- Covers one side rim of an open sheet-metal hopper, where an operator pours in parts and rests a hand.
- The rim is a straight, bare edge of 1.2 mm stainless sheet.
- At both ends it meets the front and rear rims at right angles. Their sheets' middle planes are 128.8 mm apart, and they carry trims of the same section, so the corners must close without a gap or a sharp point.
- It has to stay on while the hopper vibrates at 50 Hz or more.
- 300 a year.

A hand needs a soft, rounded edge, and the length is short and straight: that is work for a bought PVC edge profile, sawn to length.

The section is a U, 4.4 mm wide and 10 mm high. Its slot is 1.3 mm wide, 0.1 mm more than the sheet, which leaves a film for the glue. It grips 8.4 mm of the rim, so the glue has a long face on both sides to hold against the shaking. The cap over the edge is 1.6 mm thick, with its top corners taken off by 0.6 mm.

Both ends are cut at 45°. The length is 128.8 mm along the middle of the slot, 133.2 mm outside and 124.4 mm inside, so that each mitre meets its neighbour exactly over the hopper's corner.

CAD program (CadQuery, mm):

```python
"""Short trim."""

import cadquery as cq

HOPPER_T = 1.2
HOPPER_L = 130
TRIM_W, TRIM_H, TRIM_CAP = 4.4, 10, 1.6

TRIM_SLOT = HOPPER_T + 0.1
TRIM_SECTION = [(-TRIM_W / 2, TRIM_CAP - TRIM_H), (-TRIM_SLOT / 2, TRIM_CAP - TRIM_H), (-TRIM_SLOT / 2, 0), (TRIM_SLOT / 2, 0), (TRIM_SLOT / 2, TRIM_CAP - TRIM_H),
                (TRIM_W / 2, TRIM_CAP - TRIM_H), (TRIM_W / 2, TRIM_CAP - 0.6), (TRIM_W / 2 - 0.6, TRIM_CAP), (0.6 - TRIM_W / 2, TRIM_CAP), (-TRIM_W / 2, TRIM_CAP - 0.6)]
SHORT_TRIM = HOPPER_L - HOPPER_T
length = SHORT_TRIM

mitres = (
    cq.Workplane("XY")
    .polyline([(s * (length / 2 + y), y) for s, y in ((-1, -TRIM_W), (1, -TRIM_W), (1, TRIM_W), (-1, TRIM_W))])
    .close()
    .extrude(2 * TRIM_H, both=True)
)

result = (
    cq.Workplane("YZ")
    .polyline(TRIM_SECTION)
    .close()
    .extrude(length / 2 + TRIM_W, both=True)
    .intersect(mitres, clean=True)
)
```
